- Job: links a piston to the crankshaft of a four-cylinder refrigeration compressor at 1,450 rpm.
- Shaft: one piece, with two opposed eccentrics of 67.95 mm diameter and 16.5 mm throw. The neck between them is 32 mm in diameter, with 14.8 mm free between its fillets. Everything behind the eccentrics passes through a 68 mm circle.
- Two rods share each eccentric, their centre planes 11 mm apart.
- Piston pin: 15 mm diameter. Its centre stands 100.5 mm from the shaft axis at top dead centre.
- Inside the piston: bosses 17.6 mm apart at the pin and 16.7 mm apart 12.5 mm above it; underside of crown 16 mm above the pin's centre.
- The cylinder walls begin 62 mm from the shaft axis.
- Load: 6.65 kN in compression, every turn.
- Surroundings: oil mist and refrigerant; pressure oil reaches the eccentric only.
- 24,000 a year; cost matters.

The one-piece shaft can be threaded through the rods, so the big eye stays closed and needs no cap or bolts. The eyes are 84 mm apart: 100.5 less the 16.5 mm throw.

At 11 mm pitch the big eye can be 10.6 mm wide, which leaves 0.4 mm between neighbours and passes the 14.8 mm neck. Its 68 mm bore carries 6,650 / (68 × 9.8) = 10 MPa between the lead-ins. The small eye is 16 mm wide and carries 29 MPa.

I choose die-cast aluminium A380. It is light, it can run directly on steel and iron without bushes, and 24,000 a year repay the die. Eyes and shank are drafted 3 degrees both ways from the middle plane. The shank is 6.6 mm thick and about 15.5 mm wide where it meets the small eye: 65 MPa.

The big eye's wall is 6 mm, so it reaches 56.5 mm from the shaft axis and clears the cylinders. Lead-ins of 0.4 mm help the eyes over the shaft and pin. A 3 mm hole in the small eye's end catches splash oil.

The model, in FreeCAD:

```python
"""Connecting rod."""

from math import atan2, cos, radians, sin, tan

import FreeCAD as App
import Part
from FreeCAD import Vector

ROD_L = 84
ROD_W, EYE_LEAD = 10.6, 0.4  # each big eye is centred on its cylinder's axis, so two fit side by side in the banks' stagger
ECCENTRIC_D = 68
PIN_D = 15
SMALL_END_W = 16


def eye(bore, outer, wide):
    r, lean = bore / 2, tan(radians(3))
    top, bottom = wide / 2, -wide / 2
    rim = outer / 2 - lean * top
    profile = Part.makePolygon([
        Vector(r, 0, bottom + EYE_LEAD),
        Vector(r, 0, top - EYE_LEAD),
        Vector(r + EYE_LEAD, 0, top),
        Vector(rim, 0, top),
        Vector(outer / 2, 0, 0),
        Vector(rim, 0, bottom),
        Vector(r + EYE_LEAD, 0, bottom),
        Vector(r, 0, bottom + EYE_LEAD),
    ])
    ring = Part.Face(profile).revolve(Vector(0, 0, 0), Vector(0, 0, 1), 360)
    rims = [
        e for e in ring.Edges
        if isinstance(e.Curve, Part.Circle) and abs(e.Curve.Radius - rim) < 1e-5
    ]
    return ring.makeFillet(0.8, rims)


def rod_body():
    """The big eye at the origin, the small one on +x; drafted both ways from z = 0."""
    # the flanks meet at (48, 9) in an arc of radius 25, from (x1, y1) to (x2, y2)
    steep, shallow = atan2(24 - 9, 48 - 30), atan2(9 - 7.5, ROD_L - 5 - 48)
    reach = 25 * tan((steep - shallow) / 2)
    x1, y1 = 48 - reach * cos(steep), 9 + reach * sin(steep)
    x2, y2 = 48 + reach * cos(shallow), 9 - reach * sin(shallow)
    middle = (steep + shallow) / 2
    xm, ym = x1 + 25 * (sin(steep) - sin(middle)), y1 + 25 * (cos(steep) - cos(middle))

    # points of the +y flank, each with the slope there
    flank = [
        (30, 24, steep),
        (x1, y1, steep),
        (xm, ym, middle),
        (x2, y2, shallow),
        (ROD_L - 5, 7.5, shallow),
    ]

    def section(z):
        inset = abs(z) * tan(radians(3))
        upper = [Vector(x - inset * sin(a), y - inset * cos(a), z) for x, y, a in flank]
        lower = [Vector(p.x, -p.y, z) for p in upper]
        curves = [
            Part.LineSegment(lower[0], lower[1]),
            Part.Arc(lower[1], lower[2], lower[3]),
            Part.LineSegment(lower[3], lower[4]),
            Part.LineSegment(lower[4], upper[4]),
            Part.LineSegment(upper[4], upper[3]),
            Part.Arc(upper[3], upper[2], upper[1]),
            Part.LineSegment(upper[1], upper[0]),
            Part.LineSegment(upper[0], lower[0]),
        ]
        return Part.Wire([c.toShape() for c in curves])

    web = Part.makeLoft([section(-3.3), section(0), section(3.3)], True, True)
    holes = [
        Part.makeCylinder(ECCENTRIC_D / 2 + 2, 20, Vector(0, 0, -10)),
        Part.makeCylinder(PIN_D / 2 + 2, 20, Vector(ROD_L, 0, -10)),
    ]
    big_eye = eye(ECCENTRIC_D, ECCENTRIC_D + 12, ROD_W)
    small_eye = eye(PIN_D + 0.03, PIN_D + 10, SMALL_END_W).translated(Vector(ROD_L, 0, 0))
    # where the gate is cut off
    gate = Part.makeBox(5, 40, 40, Vector(-ECCENTRIC_D / 2 - 5.8 - 5, -20, -20))
    return web.cut(holes).fuse([big_eye, small_eye]).cut(gate)


# catches splash oil
oil_hole = Part.makeCylinder(3 / 2, 8, Vector(ROD_L + PIN_D / 2 - 2, 0, 0), Vector(1, 0, 0))

result = rod_body().cut(oil_hole).removeSplitter()
Part.show(result)
```
